- Carries one end of a side rail on a load platform and lets the rail slide out by 130 mm.
- Datum: the platform's centre line and the axis of a level guide sleeve across it.
- Sleeve: 28 mm bore, open 245 mm from the centre line. The opposite rail's stem uses the other half, up to the centre line.
- Rail: a round tube of 26.9 mm, running fore and aft, 312 mm out and 57 mm above the sleeve's axis when pushed in.
- A clamping screw presses on this part from the side, 222 mm out.
- A 6 mm stop pin must cross it vertically, 17 mm from the centre line with the rail in.
- On a side slope the load pushes outward with 336 N a stem, up to 219 mm above the sleeve's axis.
- Rain and dirt; 1,200 a year.

The stem has to slide, then rise to the rail. A bent tube does both in one piece: 26.9 x 2 mm S235, with 1.1 mm of play in the sleeve for its coating and dirt.

The worst push gives 336 N x 219 mm = 74 N m. The tube's section modulus is 907 mm³, so the stress is 81 MPa.

It rises at 55° on a 54 mm radius. The bend then starts 244 mm out, practically at the sleeve's mouth. At 45° it would start 12 mm inside, and the rail couldn't be pushed home.

The inner end stops 1 mm short of the centre line, clear of the opposite stem. Pulled out by 130 mm, the stem still has 114 mm in the sleeve.

The upper end is milled to a saddle that fits round the rail, which gives a close joint for welding. A 6 mm hole through both walls, 16 mm from the inner end, grips the stop pin.

The part in OpenSCAD (millimetres):

```openscad
// Side stem.

$fn = 192;
eps = 0.01;

TUBE_WALL = 2;
RACK_Z = 673;
PIPE_D = 26.9;
SLEEVE_D = 32;
PIPE_R = 54;
SLEEVE_Z = RACK_Z + SLEEVE_D / 2;
COPE_SHORT = 5;
SIDE_HOOP_Y = 312;
SIDE_HOOP_Z = 746;
SIDE_STEM_ANGLE = 55;
SIDE_STEM_FROM = 1;
RAIL_STOP_IN = 16;
RAIL_PIN_D = 6;

// Round bar bent in the XY plane; it starts along X and runs past both ends by extra.
module bent_bar(d, reach, rise, angle, extra = 0) {
    tangent = PIPE_R * tan(angle / 2);
    bend_x = -rise / tan(angle) - tangent;
    leg = rise / sin(angle) - tangent - COPE_SHORT;

    translate([-reach - extra, -rise, 0])
        rotate([0, 90, 0])
            cylinder(d = d, h = reach + bend_x + extra + eps);

    translate([bend_x, PIPE_R - rise, 0])
        rotate([0, 0, -90])
            rotate_extrude(angle = angle)
                translate([PIPE_R, 0])
                    circle(d = d);

    rotate([0, 0, angle])
        translate([extra - COPE_SHORT, 0, 0])
            rotate([0, -90, 0])
                cylinder(d = d, h = leg + extra + eps);
}

// Rises from its sleeve to the rail, whose axis passes through the origin along Z; X points outward and Y up.
module stem(reach, rise, angle) {
    difference() {
        bent_bar(PIPE_D, reach, rise, angle);
        bent_bar(PIPE_D - 2 * TUBE_WALL, reach, rise, angle, extra = 1);

        // Rail pin
        translate([RAIL_STOP_IN - reach, -rise, 0])
            rotate([90, 0, 0])
                cylinder(d = RAIL_PIN_D, h = PIPE_D + 2 * eps, center = true);

        // Cope for the rail
        cylinder(d = PIPE_D, h = 2 * PIPE_D, center = true);
    }
}

stem(SIDE_HOOP_Y - SIDE_STEM_FROM, SIDE_HOOP_Z - SLEEVE_Z, SIDE_STEM_ANGLE);
```
